Two upright plates join the bottom plate and top flange of a crawler's subframe, which carries a slewing arm and four outriggers. The space between plate and flange is 127 mm high, and runs 1,313 mm from the frame's rear end to a cross web. Measured from that rear end, a slewing seat is welded to the inside from 868 mm forward, and ribs stand outside at 323, 743 and 1,188. A 20 mm jack hose crosses each web aslant near 525, 80 mm above the bottom plate, with two 5 mm leads at 558 and 576, about 60 up. The right web also carries a sensor box with two M6 screws 132 mm apart, centred at 693 and 65 up. At worst one web carries the machine's 22 kN in shear. The yearly need is 50.

The space fixes a plate of 1,313 × 127 mm; what remains open is its thickness and how the hose gets through. A slot 144 × 44 mm, centred 528 mm from the rear and 75 up, lets the hose cross at its slant and takes both leads as well. It lies between the first two ribs and well behind the slewing seat.

The slot leaves 83 mm of height. In 8 mm S355 that is 664 mm², so 22 kN gives a mean shear of 33 MPa. The slot's round ends leave no sharp corner. The shear also bends the strips above and below the slot, 30 and 53 mm high. Taken alone, the lower one is the stiffer and bears 85% of it, 18.6 kN. It is worst 10 mm into the round end, 60 mm from the slot's middle, where it is 55.4 mm high: 1,120 N m on 4,090 mm³, or some 270 MPa. S355 yields at 355 MPa, and the bottom plate and flange welded to the strips lower the stress further.

The plate is laser-cut, flat and welded along its edges. Both webs have the two M6 threads for the sensor box, though only the right one uses them: one part then serves both sides.

CAD program (build123d, mm):

```python
"""Side web. x runs forward, with the frame's rear end at -948; z runs up, with the bottom plate's upper face at 565."""

from build123d import *

SIDES = (-1, 1)  # rear, front
CHASSIS_TOP = 555
BASE_T = 10
WEB_T = 8
FLANGE_Z = 700
FLANGE_T = 8
FRAME_REAR = -948
BASE_Z = CHASSIS_TOP + BASE_T
FRONT_WEB = 365
SENSOR_BOX, SENSOR_BOLTS = (-255, 630), [(s * 66, 0) for s in SIDES]  # on the right web


def holes(d, spots):
    with Locations(*spots):
        Circle(d / 2, mode=Mode.SUBTRACT)


def panel(u0, u1, v0, v1, r=0, mode=Mode.ADD):
    """A rectangle by its sides, in the open sketch."""
    with Locations(((u0 + u1) / 2, (v0 + v1) / 2)):
        RectangleRounded(u1 - u0, v1 - v0, r, mode=mode) if r else Rectangle(u1 - u0, v1 - v0, mode=mode)


def link(a, b, width, mode=Mode.ADD):
    """A bar with round ends about the points a and b, in the open sketch."""
    SlotCenterPoint(((a[0] + b[0]) / 2, (a[1] + b[1]) / 2), b, width, mode=mode)


with BuildPart() as web:
    with BuildSketch(Plane.XZ):
        panel(FRAME_REAR, FRONT_WEB, BASE_Z, FLANGE_Z - FLANGE_T)
        link((-470, 640), (-370, 640), 44, Mode.SUBTRACT)  # the jack's hoses come out here
        holes(6, [(SENSOR_BOX[0] + x, SENSOR_BOX[1] + z) for x, z in SENSOR_BOLTS])
    extrude(amount=WEB_T / 2, both=True)

result = web.part
```
